Rain that enters a drone's motor pod must not run down the arm's carbon tube to the electrical plug. Close the tube's end round its leads.

Datum: the tube's axis. The metal end piece has a 20.5 mm bore with a flat shoulder, where the opening narrows to 17 mm. Three leads pass through: two of 3.5 mm, centred 3.6 mm to either side of the axis, and one of 1.8 mm, 2.2 mm above it. When the pod is opened for service its cover is lowered by hand and pulls some slack through, so the leads must slide without tearing anything.

Expect -10 to 40 °C, warm air from the motor, and silicone grease on the leads. There is no pressure beyond splashes. Quantity: 1,200 a year.

Splashes need only light contact, and sliding leads forbid potting. A soft rubber diaphragm suits both. EPDM stands weather, warmth and silicone grease.

It is a plain disc cut from 2 mm sheet, 20.2 mm across. That drops into the 20.5 mm bore and leaves a 1.6 mm wide ring on the shoulder to bond. Each hole is 0.3 mm smaller than its lead: 3.2, 3.2 and 1.5 mm. The rubber stretches round the insulation and seals, yet lets the lead move. Between the small hole and each large one 1.9 mm of rubber remains, enough for the disc to be handled and threaded without splitting.

The model, in build123d:

```python
"""Spar seal. z runs along the tube's axis toward the motor, and the face at z = 2 lies on the shoulder; -x is up."""

from functools import cache
from build123d import *

ARM_LEADS = [(3.5, 0, -3.6), (3.5, 0, 3.6), (1.8, -2.2, 0)]  # plus, minus, throttle: diameter, and place in the plug
SPAR_SEAL, SEAL_GRIP = (20.2, 2), 0.3  # diameter, thickness; its holes are so much smaller than the leads
UP, DOWN = (Align.CENTER, Align.CENTER, Align.MIN), (Align.CENTER, Align.CENTER, Align.MAX)
CUT = Mode.SUBTRACT


def drill(places, d, depth):
    """Holes that go in along each place's -z."""
    with Locations(*places):
        Cylinder(d / 2, depth, align=DOWN, mode=CUT)


@cache
def make_spar_seal():  # bonded on the mount's shoulder, it keeps the pod's rain out of the spar; the leads slide through it in silicone grease
    with BuildPart() as part:
        Cylinder(SPAR_SEAL[0] / 2, SPAR_SEAL[1], align=UP)
        for d, x, y in ARM_LEADS:
            drill([Pos(x, y, SPAR_SEAL[1])], d - SEAL_GRIP, SPAR_SEAL[1])
    return part.part


result = make_spar_seal()
```
